Between two cast ends of a robot's upper arm runs a straight link, one per robot and 150 a year. The castings' shoulders face each other 204 mm apart, each with a 2.5 mm seam ring on it. From each shoulder a spigot 73.96 mm across and 30 mm long points inward, with four radial M4 threads 17 mm from the shoulder, at 45° to the arm's plane. The castings' necks are 82 mm across, and the link should run flush with them. Leads hang in a slack bow inside. Bending reaches 333 N m at the joint's peak. People may touch the arm.

The link needs stiffness, a smooth outside and a good fit on two spigots. It is turned and bored from 6061-T6 tube: 82 mm outside, 74 mm inside, 199 mm long between the seam rings. The bore leaves 0.04 mm for adhesive, and 0.5 mm chamfers lead it on without scraping the adhesive off.

Four countersunk M4 screws at each end, 14.5 mm in, back up the bond. Their heads sit 0.3 mm below the surface, so no edge stands out. The 4 mm wall leaves about 1.5 mm under each countersink.

With four countersinks in one plane, the section still has about 16,400 mm³, so 333 N m gives 20 MPa, far below the yield of 6061-T6. A thinner wall would be strong enough, but couldn't sink the screw heads as well. The tube is painted like its neighbours.

The model, in CadQuery:

```python
"""Upper arm tube, along Z. z = 0 is its end on the first seam ring; that casting's shoulder lies at z = -2.5."""

import math
import cadquery as cq

LEAD = 0.5  # lead-in chamfer of bores and spigots
CLEAR = 4.5  # M4
SINK = 8.96  # head of ISO 10642
UPPER_ARM = 380
ROOT_NECK, HEAD_NECK = 108, 68
SEAM, TUBE_SCREWS, SUNK = 2.5, 4, 0.3

d, bore, screw_at = 82, 74, 17
length = UPPER_ARM - ROOT_NECK - HEAD_NECK - 2 * SEAM

link = (
    cq.Workplane("XY")
    .circle(d / 2)
    .circle(bore / 2)
    .extrude(length)
    .edges("%CIRCLE")
    .chamfer(LEAD)
)

# Holes for countersunk radial screws at its two ends
screw_z = (screw_at - SEAM, length + SEAM - screw_at)
for k in range(TUBE_SCREWS):
    angle = math.radians(45 + 360 * k / TUBE_SCREWS)
    x, y = math.cos(angle), math.sin(angle)
    outside = cq.Plane(origin=(d / 2 * x, d / 2 * y, 0), xDir=(0, 0, 1), normal=(x, y, 0))
    link = (
        link.copyWorkplane(cq.Workplane(outside))
        .pushPoints([(z, 0) for z in screw_z])
        .cskHole(CLEAR, SINK + 2 * SUNK, 90, depth=(d - bore) / 2 + 1)
    )

result = link
```
